A magnetic encoder sits close behind an electromagnetic brake, whose stray field would upset its reading. Design the piece that goes between them and also carries the encoder board.

Zero is the brake's rear face, 72 mm across, with distance rearward and angles from the top, counterclockwise as seen from the rear. Three M4 screws hold the brake at radius 31 mm, at 67.5, 187.5 and 307.5 degrees; they can clamp your part as well. A magnet holder 10 mm across turns in the centre at 3,000 rpm, and its magnet ends at 3.8. The board's front face lies at 6. It stands on three M3 spacers, 4.2 mm across and 6 long, at radius 20.5 and 52.5, 172.5 and 292.5 degrees.

Keep the thickness under 3 mm. The space is dry and sealed and may reach 80 °C or more. Quantity: 300 a year.

Only a magnetic material will lead the brake's field aside, so this is a plain disc of mild steel DC01, 1.9 mm thick. It is 72 mm across and covers the whole rear face of the brake.

The centre hole is 13 mm. That leaves 1.5 mm round the turning holder and keeps the opening toward the sensor small.

Three 4.5 mm holes let the brake's own screws clamp the disc, so it needs no fixings of its own. The three spacers are to be pressed into the disc with their ends on the brake's face. The board's height then depends on the spacer's length and not on the sheet's thickness. Holes of 4.2 mm, as wide as the spacers, would not grip them. These holes are therefore 4.18 mm, which gives the press fit 0.02 mm on a spacer of exactly 4.2 mm. Bought spacers can be off by more than that, so each lot is measured first and the holes are reamed 0.02 mm under its narrowest spacer.

A flat part like this is laser-cut. Zinc plating keeps rust off. The spacers' holes are cut small and reamed to size after plating, because a press fit asks for a rounder and closer hole than the laser or a drill leaves.

The part in build123d (millimetres):

```python
"""Encoder shield."""

import math
from build123d import *

GLAND_ANGLE = 22.5
M4_CLEAR = 4.5
BRAKE_D = 72
BRAKE_R = 31
SHIELD_T = 1.9
SHIELD_HOLE = 13
STANDOFF_D = 4.2
STANDOFF_GRIP = 0.02  # the holes are reamed this much under the lot's narrowest spacer
STANDOFF_R = 20.5
STANDOFFS = (45, 165, 285)  # the spacers, clockwise from ENCODER_ANGLE as seen from the rear
HALL_ANGLE = 247.5
BRAKE_SCREWS = [HALL_ANGLE + 60 + 120 * k for k in range(3)]
ENCODER_ANGLE = -GLAND_ANGLE
SHIELD_STANDOFFS = [ENCODER_ANGLE - a for a in STANDOFFS]


def polar(r, angle):
    return r * math.cos(math.radians(angle)), r * math.sin(math.radians(angle))


def spots(r, angles, z, forward=False):
    """Places for holes in the face at height z; they go in against the axis, or along it from a front face."""
    return Locations(*[Location((*polar(r, a), z), (180 * forward, 0, 0)) for a in angles])


with BuildPart() as shield:
    with BuildSketch():
        Circle(BRAKE_D / 2)
        Circle(SHIELD_HOLE / 2, mode=Mode.SUBTRACT)
        with spots(BRAKE_R, BRAKE_SCREWS, 0):
            Circle(M4_CLEAR / 2, mode=Mode.SUBTRACT)
        with spots(STANDOFF_R, SHIELD_STANDOFFS, 0):
            Circle((STANDOFF_D - STANDOFF_GRIP) / 2, mode=Mode.SUBTRACT)
    extrude(amount=SHIELD_T)

result = shield.part
```
